A painting robot's elbow has two spare ports, each closed by a screwed cap. Every cap needs a seal that keeps purge air in and solvent vapour out.

- The port is a 30 mm bore. Round it lies a recess 53 mm across and 1.6 mm deep.
- The cap's flange is 56 mm across and seats on the metal outside the recess. Its spigot, 29.4 mm across, enters the bore.
- Three M4 screws pass through on a 43 mm circle, evenly spaced.
- The joint sees up to 4 kPa from inside, and solvent and cleaning fluid from outside.
- Caps are taken off when a pump is fitted, so the seal must come away whole.
- 800 a year.

A flat ring is enough for 4 kPa. I cut it from 2 mm FKM sheet of 55 Shore A, which stands hydrocarbon paint solvents, though ketones and acetates swell it.

The recess is 1.6 mm deep, so the cap has to squeeze the ring by 20% to meet metal. After that the screws can't crush it.

The ring's outside diameter is 52 mm, which leaves 0.5 mm all round for the rubber to spread. Its bore is 35 mm, which stands 2.5 mm back from the port all round. With a 30 mm bore, flush with the port, the gaps at rim, spigot and screws take only about a third of the rubber displaced: 190 of 550 mm³. The rest can't pass the 0.3 mm gap round the spigot, so the cap stops about 0.2 mm short of the metal. With the 35 mm bore the ring displaces 450 mm³ and has 600 mm³ of room. Whether the cap then seats is still to be tested. The recess centres the ring, with 0.5 mm of play.

The three 4.5 mm screw holes break into an 8.5 mm wide band. They leave 1.75 mm of rubber toward the port, where the pressure is, and 2.25 mm outside. The 35 mm bore takes 2.5 mm from the side that seals the screws; the 1.75 mm left there is enough for 4 kPa.

The model, in build123d:

```python
"""Cap gasket."""

import math
from functools import cache
from build123d import *

GASKET_SHEET = 2
PITCH = {3: 0.5, 4: 0.7, 5: 0.8, 6: 1, 8: 1.25, 10: 1.5, 12: 1.75, 16: 2, 20: 2.5}
CLEAR = {3: 3.4, 4: 4.5, 5: 5.5, 6: 6.6, 8: 9, 10: 11, 12: 13.5, 20: 22}


def polar(r, angle):
    return r * math.cos(math.radians(angle)), r * math.sin(math.radians(angle))


def bolt_circle(r, count, start=0):
    return [polar(r, start + 360 * k / count) for k in range(count)]


PUMP_PORT_R = 15
PORT_CAP_BOLTS = bolt_circle(21.5, 3, 90)
CAP_RECESS_R = 26.5


def outline(points, radius=0):
    with BuildSketch() as sketch:
        with BuildLine():
            Polyline(*points, close=True)
        make_face()
        if radius:
            fillet(sketch.vertices(), radius)
    return sketch.sketch


def discs(r, points=((0, 0),)):
    with BuildSketch() as sketch:
        with Locations(*points):
            Circle(r)
    return sketch.sketch


def pad(sketch, at, height, taper=0, mode=Mode.ADD):
    """Extrudes a sketch from a frame, along that frame's z."""
    with BuildPart(mode=Mode.PRIVATE) as tool:
        extrude(sketch, height, dir=(0, 0, 1), taper=taper)
    add(at * tool.part, mode=mode)


def spin(profile, at=Location(), mode=Mode.ADD):
    """Revolves (radius, z) points about a frame's z."""
    with BuildPart(mode=Mode.PRIVATE) as tool:
        revolve(Plane.XZ * outline(profile), Axis.Z)
    add(at * tool.part, mode=mode)


def drill(*tables):
    cuts = []
    for holes in tables:
        r = (holes.d - PITCH[holes.d] if holes.thread else holes.d) / 2
        mouth = [(holes.sink / 2, 0), (holes.d / 2, (holes.d - holes.sink) / 2)] if holes.sink else [(holes.d / 2, 0)]
        thread = [(holes.d / 2, -holes.thread), (r, -holes.thread)] if holes.thread else []
        with BuildPart(mode=Mode.PRIVATE) as tool:
            spin([(0, 0), *mouth, *thread, (r, -holes.depth), (0, -holes.depth - (0 if holes.flat else 0.6 * r))])
        cuts += [at * tool.part for at in holes.spots()]
    if cuts:
        add(cuts, mode=Mode.SUBTRACT)


def plate(shape, thickness, *openings, holes=()):
    with BuildPart() as piece:
        pad(shape, Location(), thickness)
        for opening in openings:
            pad(opening, Location(), thickness, mode=Mode.SUBTRACT)
        drill(*holes)
    return piece.part


@cache
def make_cap_gasket():
    """Its bore stands back from the port, which gives the squeezed rubber room."""
    return plate(discs(CAP_RECESS_R - 0.5), GASKET_SHEET, discs(PUMP_PORT_R + 2.5), discs(CLEAR[4] / 2, PORT_CAP_BOLTS))


result = make_cap_gasket()
```
